Needed: the thumb-side back cover of a small left prosthetic hand, including its index knuckle. It carries no working load but the push of the closing thumb, and must take knocks. 120 a year, in the wearer's colour.

Datum: wrist centre; x toward the elbow, y toward the palm, z toward the thumb.
- Index knuckle pin −69/8/24.5, splayed 11 degrees. Its housing is 12 wide and reaches 12 from the pin on the finger's side, and 13.2 toward the back at the motor; finger plates and links sweep z=±4.3 about it.
- Motors, 10 mm, lie 8 behind the knuckle pins. The other pins: middle −73.5/6/7.5, ring −69/7/−9.5, little −62/9.5/−26, splayed 8, 1 and −9 degrees.
- Palm cover meets it at y=8; second back cover along x/z −66/10, −62/−3.5, −46/−9, −31/−28.
- Chassis holes of 5 mm, x/z −56/13.5, −57/−2, −44.2/11.4; the holes end at y=8.5, 7.5, 8.5, and 2.2 mm tapping screws come from the palm.
- Side screw at −17/8/−30.6.
- Push button, 10 mm, at −31/−12/0, wired inward.
- Wrist fork, 35 wide, cheek radius 12.5; at the thumb's end its axle leans from z by 8 degrees toward the palm and 5 toward the fingers.
- Thumb's hinge block, on the chassis: x −37.3 to −9.3, z 9 to 21, reaching back to y=4.
- The thumb shuts on the index knuckle's outer side.

Curved skin, inner bosses and cut-outs for moving parts in one piece suit nylon powder printing, and at this volume no mould is needed. The general wall is 1.6 mm.

Over the index knuckle the shell becomes a crowned barrel of 13.5 mm radius, just outside the housing's 12. A slot 9.2 mm wide lets the finger's plates and links through. The barrel's outer side is bevelled toward the palm, where the thumb comes to rest.

Three bosses, 4.4 mm thick with 1.7 mm pilot holes, drop into the chassis holes and are screwed from the palm side, so no screw shows on the back. The side screw sits on the palm seam, half in each cover, and is meant to hold both. Its head sinks to z=−30.6 in a wall that ends near −30.2, so the plain wall would leave only about 0.4 mm of nylon under it. A pad inside, 8 mm across and 1 mm thick, carries the wall on to z=−29.2 round this hole, which makes 1.4 mm. This cover has its half of the pad. The palm cover's designer is asked for the other half, and the chassis designer to cut the face behind it back by about 1 mm, flat at z=−28.9, which leaves the pad 0.3 mm of room and a 6.5 mm screw 4.8 mm of bite. Both must be settled before the covers are made: without the cut this cover's pad strikes the chassis, and without its half of the pad the palm cover has only about 0.4 mm under the head and can't be trusted to hold.

The button rests in a 10.1 mm seat on a ledge with a 5 mm hole for its wires, inside a raised rim. Seams to the other covers are 0.3 mm wide, to take up paint and printing error. A shallow crease runs from the knuckle to the wrist.

CAD program (FreeCAD, mm):

```python
"""Back shell."""

import math
import FreeCAD as App
import Part
from FreeCAD import Vector

CHEEK_R = 12.5
CHEEK_OUT = 17.5
BRIDGE_FRONT = -19
BRIDGE_HALF = 9
MODULE = 0.5
TEETH = 20
WHEEL_W = 4.1
WORM_R = 3
WHEEL_R = MODULE * TEETH / 2
CENTRES = WHEEL_R + WORM_R
MOTOR_D = 10
MOTOR_L = 33
MOTOR_X = 8.8
HOUSING_HALF = 6
FOOT_END = 24
FOOT_BOTTOM = 1.5
RUNNING = 0.05
BEAM_T = 1.2
LINK_T = 1
BEAM_Z = WHEEL_W / 2  # a beam and a link lie on each side of the wheel
LINK_Z = BEAM_Z + BEAM_T + RUNNING
LINK_ROOM, LOBE_ROOM = LINK_Z + LINK_T + 0.3, 8.5
HAND_ROLL, HAND_YAW = 8, 5
HAND_ROWS = [((-66.5, -72, -77.5, -76), (6, 3.5, 2.5, 4), (12, 10.5, 9.5, 11), -30, 28, 0.2),
             ((-65, -71.5, -76.5, -73.5), (1.5, -0.5, -1.5, 0), (15.5, 13.5, 12.5, 14), -32.5, 31, 0.8),
             ((-62, -69, -73.5, -70), (-2.5, -4.5, -5.5, -3.5), (17.5, 16.5, 15.5, 16), -34, 32.5, 0.9),
             ((-57, -63.5, -67.5, -64), (-6, -8.5, -9.5, -7.5), (19, 19.5, 18.5, 17.5), -34.5, 33, 0.6),
             ((-50, -54, -57, -55), (-7, -9.5, -10.5, -8), (20, 21.5, 21.5, 18.5), -34, 31.5, 0.3),
             ((-41, -43, -44, -43), (-7.5, -11, -11, -8), (20.5, 22, 22, 19), -33.5, 28.5, 0),
             ((-31, -31, -31, -31), (-8, -12, -12, -8.5), (20.5, 22, 22, 19), -32.5, 25.5, 0),
             ((-18, -18, -18, -18), (-8.5, -12, -12.5, -9.5), (19.5, 21.5, 21.5, 19), -32, 23, 0),
             ((-4, -4, -4, -4), (-7, -11, -11, -9), (16, 18, 18, 16), -29, 20, 0)]
HAND_EDGE_R, HAND_WALL, KEY_BEVEL = 9.5, 1.6, 0.15  # the palm's edge is flattened by this share where the thumb shuts on it
KNUCKLE_R = 13.5
KNUCKLE_HALF = 9.6
HEEL_EDGE = [(-21.4, 45), (-21.4, -13, 15), (-18.8, -21, 6), (-10, -27, 5), (-8, -45)]  # x, z
BLACK_EDGE = [(-100, 17.5), (-70, 16, 5), (-66, 10, 8), (-62, -3.5, 3), (-54, -6.5, 10), (-46, -9, 4), (-39, -19, 12), (-31, -28, 8), (-27, -45), (-100, -45)]
PARTING_Y, BLACK_LIP_Y, HAND_SEAM = 8, 14.5, 0.3
BUTTON_AT, BUTTON_D, BUTTON_RIM = (-31, -12, 0), 10, 0.9
CREASE = [(-62, 23), (-51.5, 20), (-40.5, 16), (-30, 11.7), (-21, 8.5)]  # x, z: the line from the index knuckle to the wrist
SEAT_T = 4
BOSS_D = 4.4
BACK_BOSSES = [(-56, 13.5, 8.5), (-57, -2, 7.5), (-44.2, 11.4, 8.5)]  # x, z, and y of the boss's end
HEEL_SCREW = Vector(-17, PARTING_Y, -30.6)
HEEL_PAD_D, HEEL_PAD_T = 8, 1.4  # the pad inside, round the side screw; its thickness counts from under the screw's head
FINGERS = {  # at, splay, flex, travel
    "Index": ((-69, 8, 24.5), 11, 11, (-12, 78)),
    "Middle": ((-73.5, 6, 7.5), 8, 9.5, (-41, 49)),
    "Ring": ((-69, 7, -9.5), 1, 20, (-44, 46)),
    "Little": ((-62, 9.5, -26), -9, 29, (-40, 50)),
}
# The travel of a finger is counted from its crank
CRANK = {"Index": 69, "Middle": 86, "Ring": 95, "Little": 99}
SWING_AT = (-22, 18.5, 14)
SWING_TILT = 5
BARREL_HALF = 6.5
SWING_LUG_R = 6
SWING_LUG_T = 8.5
SWING_GAP = 0.3
HINGE_L = 19
RECESS_X, RECESS_Z = -39, 7.5
del CRANK


def even(rows, count):
    """Rows at even steps, on curves that pass through the given ones and never overshoot them."""
    steps = [max(abs(v - u) for u, v in zip(a, b)) for a, b in zip(rows, rows[1:])]
    rates = [[(v - u) / h for u, v in zip(a, b)] for a, b, h in zip(rows, rows[1:], steps)]
    slopes = [rates[0], *([2 * p * q / (p + q) if p * q > 0 else 0 for p, q in zip(a, b)] for a, b in zip(rates, rates[1:])), rates[-1]]
    out = []
    for i in range(count):
        s, k = i * sum(steps) / (count - 1), 0
        while k < len(steps) - 1 and s > steps[k]:
            s, k = s - steps[k], k + 1
        t, h = s / steps[k], steps[k]
        out.append([(1 + 2 * t) * (1 - t) ** 2 * a + t * (1 - t) ** 2 * h * p + t * t * (3 - 2 * t) * b + t * t * (t - 1) * h * q
                    for a, b, p, q in zip(rows[k], rows[k + 1], slopes[k], slopes[k + 1])])
    return out


def closed_curve(points):
    curve = Part.BSplineCurve()
    curve.interpolate(Points=[Vector(*p) for p in points], PeriodicFlag=True, Parameters=[float(k) for k in range(len(points) + 1)])
    return Part.Wire([curve.toShape()])


def hand_skin(wall=0.0):
    """The body of the hand without its knuckles; with a wall, the room inside it."""
    rows = [(*x, *back, *palm, z0, z1, dip) for x, back, palm, z0, z1, dip in HAND_ROWS]
    if wall:
        front = HAND_ROWS[2]
        rows = [(*(-58.5 - 2.5 * k for k in range(4)), *(y + 1 for y in front[1]), *front[2], *front[3:]), *rows[3:]]
    wires, rows = [], even(rows, 16)
    for n, row in enumerate(rows):
        x, back, palm, z0, z1, dip = row[:4], [y + wall for y in row[4:8]], [y - wall for y in row[8:12]], row[12] + wall, row[13] - wall, row[14]
        edge = HAND_EDGE_R - wall
        z = [z0 + edge + (z1 - z0 - 2 * edge) * k / 3 for k in range(4)]
        if n == 0:  # the end face is flat
            x = [x[0] + (x[3] - x[0]) * k / 3 for k in range(4)]
        if n == len(rows) - 1:
            x = [v + wall for v in x]
        lean = (x[3] - x[0]) / (z[3] - z[0]) * (n == 0)

        def across(ys, sag):
            return [p for k in range(4) for p in [(x[k], ys[k], z[k])] + ([((x[k] + x[k + 1]) / 2, (ys[k] + ys[k + 1]) / 2 + sag, (z[k] + z[k + 1]) / 2)] if k < 3 else [])]

        def round_edge(k, way, bevel=0.0):
            mid, half = (back[k] + palm[k]) / 2, (palm[k] - back[k]) / 2
            return [(x[k] + lean * way * edge * out, mid + way * half * up, z[k] + way * edge * out) for up, out in ((-0.69, 0.77), (0, 1), (0.69 - bevel, 0.77 - bevel))]

        points = across(back, dip) + round_edge(3, 1, KEY_BEVEL * min(1, max(0, (x[3] + 70) / 8))) + across(palm, 0)[::-1] + round_edge(0, -1)
        wires.append(closed_curve(points[13:] + points[:13]))
    return Part.makeLoft(wires, True, False, False, 8)


def knuckle_head():
    """The crowned barrel over which a finger turns."""
    turns = [math.radians(a) for a in (-90, -75, -60, -40, -20, 0, 20, 40, 60, 75, 90)]
    full = [0, 0.35, 0.59, 0.81, 0.95, 1, 0.95, 0.81, 0.59, 0.35, 0]
    points = [Vector(KNUCKLE_R * r, 0, KNUCKLE_HALF * math.copysign(abs(math.sin(t)) ** 0.8, t)) for r, t in zip(full, turns)]
    crown = Part.BSplineCurve()
    crown.interpolate(Points=points, InitialTangent=Vector(1, 0, 0), FinalTangent=Vector(-1, 0, 0))
    face = Part.Face(Part.Wire([crown.toShape(), Part.makeLine(points[-1], points[0])]))
    return face.revolve(Vector(0, 0, 0), Vector(0, 0, 1), 360)


def outline(corners):
    """A face in the XY plane from corners (x, y) or (x, y, radius)."""
    points, ends = [Vector(c[0], c[1], 0) for c in corners], []
    for k, (c, p) in enumerate(zip(corners, points)):
        if len(c) < 3:
            ends.append((p, None, p))
            continue
        u, v = (points[k - 1] - p).normalize(), (points[(k + 1) % len(points)] - p).normalize()
        half = u.getAngle(v) / 2
        ends.append((p + u * (c[2] / math.tan(half)), p + (u + v).normalize() * (c[2] * (1 / math.sin(half) - 1)), p + v * (c[2] / math.tan(half))))
    edges = []
    for k, (a, mid, b) in enumerate(ends):
        following = ends[(k + 1) % len(ends)][0]
        if mid is not None:
            edges.append(Part.Arc(a, mid, b).toShape())
        if (b - following).Length > 1e-6:
            edges.append(Part.makeLine(b, following))
    return Part.Face(Part.Wire(edges))


def upright(face):
    """Turns a face from the XY plane into the XZ plane."""
    return face.rotated(Vector(0, 0, 0), Vector(1, 0, 0), 90)


def slab_z(corners, z0, z1):
    return outline(corners).translated(Vector(0, 0, z0)).extrude(Vector(0, 0, z1 - z0))


def slab_y(corners, y0=-60, y1=60):
    """An outline in x and z, drawn out along Y."""
    return upright(outline(corners)).translated(Vector(0, y0, 0)).extrude(Vector(0, y1 - y0, 0))


def slab_x(corners, x0, x1):
    """An outline in y and z, drawn out along X."""
    face = outline(corners).rotated(Vector(0, 0, 0), Vector(1, 1, 1), 120)
    return face.translated(Vector(x0, 0, 0)).extrude(Vector(x1 - x0, 0, 0))


def block(x0, x1, y0, y1, z0, z1):
    return Part.makeBox(x1 - x0, y1 - y0, z1 - z0, Vector(x0, y0, z0))


def rod(start, end, d):
    start, end = Vector(start), Vector(end)
    return Part.makeCylinder(d / 2, (end - start).Length, start, end - start)


def spun(profile):
    """A turned body from (radius, position) corners."""
    return upright(outline(profile)).revolve(Vector(0, 0, 0), Vector(0, 0, 1), 360)


def polar(radius, degrees):
    return radius * math.cos(math.radians(degrees)), radius * math.sin(math.radians(degrees))


def placed(shape, placement):
    return shape.transformed(placement.toMatrix())


def ahead_of(edge):
    """All that lies on the hand's side of a side outline."""
    return slab_y([(-120, edge[0][1]), *edge, (-120, edge[-1][1])])


YOKE_IN_HAND = App.Placement(Vector(0, 0, 0), App.Rotation(Vector(1, 0, 0), HAND_ROLL) * App.Rotation(Vector(0, 1, 0), HAND_YAW)).inverse()
SEAT = {name: App.Placement(Vector(*f[0]), App.Rotation(Vector(0, 1, 0), f[1])) for name, f in FINGERS.items()}  # in the hand: X toward the motor, Z along the knuckle pin
SWING = App.Placement(Vector(*SWING_AT), App.Rotation(Vector(1, 0, 0), -SWING_TILT))  # in the hand: X along the hinge, Z toward the thumb's pin
SWING_FRONT = -BARREL_HALF - SWING_GAP
SWING_END = HINGE_L - BARREL_HALF + 0.2
YOKE_LEAN = math.degrees(math.atan2(BRIDGE_HALF, BRIDGE_FRONT) - math.acos(CHEEK_R / math.hypot(BRIDGE_FRONT, BRIDGE_HALF)))  # where its flanks leave the cheek
SKIN = hand_skin()
MID_SKIN = hand_skin(HAND_WALL / 2)


def yoke_outline(grow=0.0):
    r = CHEEK_R + grow
    a, b = Vector(*polar(r, YOKE_LEAN), 0), Vector(*polar(r, -YOKE_LEAN), 0)
    bridge = Part.makePolygon([b, Vector(BRIDGE_FRONT - grow, -BRIDGE_HALF - grow, 0), Vector(BRIDGE_FRONT - grow, BRIDGE_HALF + grow, 0), a])
    return Part.Face(Part.Wire([Part.Arc(a, Vector(r, 0, 0), b).toShape(), *bridge.Edges]))


def along_motor(x0, x1, d):
    return rod((x0, -CENTRES, 0), (x1, -CENTRES, 0), d)


def unit_room():
    """What a shell leaves free round a drive unit; open toward the palm."""
    wide = HOUSING_HALF + 0.3
    crown = [(12.25, 2), (11.7, 3.4), (10, 4.4), (10, wide)]
    profile = [(r, -z) for r, z in crown[::-1]] + crown
    rear = [(-13.5, -3), (-13.5, 3), (-10.2, wide), (1, wide), (1, -wide), (-10.2, -wide)]
    room = spun([(0, -wide), *profile, (0, wide)]).common(block(-6.6, 20, -20, 0, -20, 20))
    room = room.fuse([block(-6.6, 5, -6, 30, -wide, wide), slab_x([(0, -wide), *((-r, z) for r, z in profile), (0, wide)], 0, 5),
                      slab_x(rear, 1, MOTOR_X + 0.4).common(slab_z([(1.5, 0), (1.5, -8.9), (5.5, -13.6), (10, -13.6), (10, 0)], -9, 9)),
                      block(4.6, MOTOR_X + 0.4, -1, FOOT_BOTTOM + 0.3, -wide, wide)])
    return room.removeSplitter()


def motor_room(d=MOTOR_D + 0.6, past=0.6):
    return along_motor(MOTOR_X, MOTOR_X + MOTOR_L + past, d)


def swing_lugs(grow=0.0):
    """The block that carries the thumb's hinge."""
    r = SWING_LUG_R + grow
    return placed(slab_x([(-14, -r), (r, -r, r - 0.5), (r, r, r - 0.5), (-14, r)], SWING_FRONT - SWING_LUG_T - grow, SWING_END + grow), SWING)


def cradle(name, grow=0.0):
    return placed(block(7 - 8 * grow, FOOT_END + 2, -1, FOOT_BOTTOM + SEAT_T + grow, -5.2 - grow, 5.2 + grow), SEAT[name])


def yoke_room(grow):
    room = yoke_outline(grow).translated(Vector(0, 0, -CHEEK_OUT - grow)).extrude(Vector(0, 0, 2 * (CHEEK_OUT + grow)))
    return placed(room, YOKE_IN_HAND)


def hand_shell():
    """The shell of the hand with its four knuckles, before it is parted; open where the drives and the wrist pass."""
    room = hand_skin(HAND_WALL).common(ahead_of([(x - HAND_WALL, *rest) for x, *rest in HEEL_EDGE]))
    part = SKIN.common(ahead_of(HEEL_EDGE))
    knuckle = knuckle_head().common(slab_z([(-20, -20), (20, -20), (20, 7.5), (-8, 7.5, 4), (-20, 1)], -20, 20))
    for name in FINGERS:
        part = part.fuse(placed(knuckle, SEAT[name]))
    part = part.cut(room)
    unit = unit_room()
    for name, (at, splay, flex, travel) in FINGERS.items():
        top = 180 - flex - travel[0] + 15  # the slot of beams and links ends here
        tools = [unit, motor_room(),
                 slab_z([(0, 0), polar(9, top + 20), polar(11.5, top + 2), polar(20, top + 1), (-20, 20), (0, 20)], -LINK_ROOM, LINK_ROOM),
                 rod((0, 0, -LINK_ROOM), (0, 0, LINK_ROOM), 2 * LOBE_ROOM),
                 block(4.6, 16, -CENTRES, PARTING_Y - at[1] + 0.2, -5.5, 5.5), block(4.6, MOTOR_X + 0.4, 0, 4.5, -6.3, 6.3)]
        part = part.cut([placed(tool, SEAT[name]) for tool in tools])
    part = part.cut([block(RECESS_X, 10, PARTING_Y - 0.4, 40, RECESS_Z, 50), swing_lugs(0.3), cradle("Middle", 0.3), cradle("Ring", 0.3)])
    part = part.cut([block(-26.5, 20, -9.6, 12.2, -11, 9), block(-26.5, 20, -7.6, 12.2, -12, 12.5), block(-23.4, 20, 1.2, 12.2, 12, 18.4), yoke_room(0.6),
                     slab_y([(-21.2, 19.5), (-21.2, -12.5), (-18.8, -19.5), (20, -19.5), (20, 19.5)], -14, 12.2)])
    part = part.cut(placed(spun([(0, -45), (12.5, -45), (12.5, -22), (14.8, -10), (14.8, 12), (0, 12)]), YOKE_IN_HAND))
    part = part.fuse(rod(HEEL_SCREW - Vector(0, 0, 2), HEEL_SCREW + Vector(0, 0, HEEL_PAD_T), HEEL_PAD_D).common(MID_SKIN))  # half of this pad falls to each cover
    return part.cut([rod(HEEL_SCREW - Vector(0, 0, 5), HEEL_SCREW, 4.5), rod(HEEL_SCREW, HEEL_SCREW + Vector(0, 0, 4), 2.4)])


def black_zone(grow):
    """The second back cover, behind the middle, ring and little fingers, with a lip round the edge of the hand."""
    plan = upright(outline(BLACK_EDGE).makeOffset2D(grow)).translated(Vector(0, -30, 0))
    return plan.extrude(Vector(0, 60, 0)).common(slab_x([(-30, 45), (PARTING_Y + grow, 45), (PARTING_Y + grow, -28 + grow), (BLACK_LIP_Y + grow, -28 + grow), (BLACK_LIP_Y + grow, -50), (-30, -50)], -120, 0))


def knuckle_zone(name, grow):
    """The knuckles belong to the two back shells."""
    return placed(block(-25, 4.7 + grow, -3, 25, -9.2 - grow, (13 if name == "Index" else 9.2) + grow), SEAT[name])


def back_bosses():
    motors = [placed(block(MOTOR_X, 30, -CENTRES - 3, 10, -5.2, 5.2), SEAT[name]) for name in FINGERS]
    return [rod((x, -20, z), (x, end, z), BOSS_D).common(MID_SKIN).cut(motors) for x, z, end in BACK_BOSSES]


def black_side(grow):
    """All that lies on the little finger's side of the gap between index and middle knuckle."""
    return slab_y([(-100, -45), (-50, -45), (-50, 16 + grow), (-70, 16 + grow), (-100, 17.5 + grow)], 0, 31)


def pilot_holes():
    return [rod((x, end - 5.5, z), (x, end, z), 1.7) for x, z, end in BACK_BOSSES]


def crease_line():
    """A shallow round groove in this cover, which fades out at the knuckle."""
    points = []
    for k, (x, z) in enumerate(CREASE):
        inside = Part.makeLine(Vector(x, -60, z), Vector(x, 60, z)).common(SKIN)
        points.append(Vector(x, min(v.Y for v in inside.Vertexes) - (0.65 if k else 1.3), z))
    curve = Part.BSplineCurve()
    curve.interpolate(points)
    path = curve.toShape()
    circle = Part.Circle(Vector(0, 0, 0), Vector(0, 0, 1), 1.1).toShape()
    turn = App.Rotation(Vector(0, -1, 0), Vector(0, 0, 0), path.tangentAt(path.FirstParameter), "ZXY")
    section = Part.Wire([placed(circle, App.Placement(points[0], turn))])
    return Part.Wire([path]).makePipeShell([section], True, False)


def key_bevel():
    """Room on the index knuckle for the thumb, as it shuts on the finger's side."""
    return placed(slab_x([(1.9, 11), (6.4, 7.2), (6.4, 5.8), (9, 5.8), (9, 11)], -20, 12), SEAT["Index"])


x, y, z = BUTTON_AT
side = black_side(HAND_SEAM / 2)
zone = knuckle_zone("Index", 0).cut(side)
zone = zone.fuse(block(-130, 20, -30, PARTING_Y - HAND_SEAM / 2, -50, 50))
zone = zone.cut([black_zone(HAND_SEAM / 2), *(knuckle_zone(name, HAND_SEAM).common(side) for name in ("Middle", "Ring"))])
zone = zone.cut([block(-70, -55, -4.5, 9, -6, 12.5), block(-24, 0, -3.6, 9, -25.8, -10),
                 placed(block(-20, 1, -9, 9, 0, KNUCKLE_HALF + HAND_SEAM), SEAT["Middle"])])

part = hand_shell().common(zone)
part = part.cut([crease_line(), key_bevel()])
part = part.fuse([*back_bosses(), rod((x, y + 1, z), (x, y + 4, z), BUTTON_D + 2.4),
                  Part.makeCone(BUTTON_D / 2 + 0.45, BUTTON_D / 2 + BUTTON_RIM + 0.6, 1.5, Vector(x, y - 0.45, z), Vector(0, 1, 0))])
part = part.cut([*pilot_holes(), rod((x, y - 3, z), (x, y + 3, z), BUTTON_D + 0.1), rod((x, y, z), (x, y + 5, z), 5)])

result = part.removeSplitter()
Part.show(result)
```
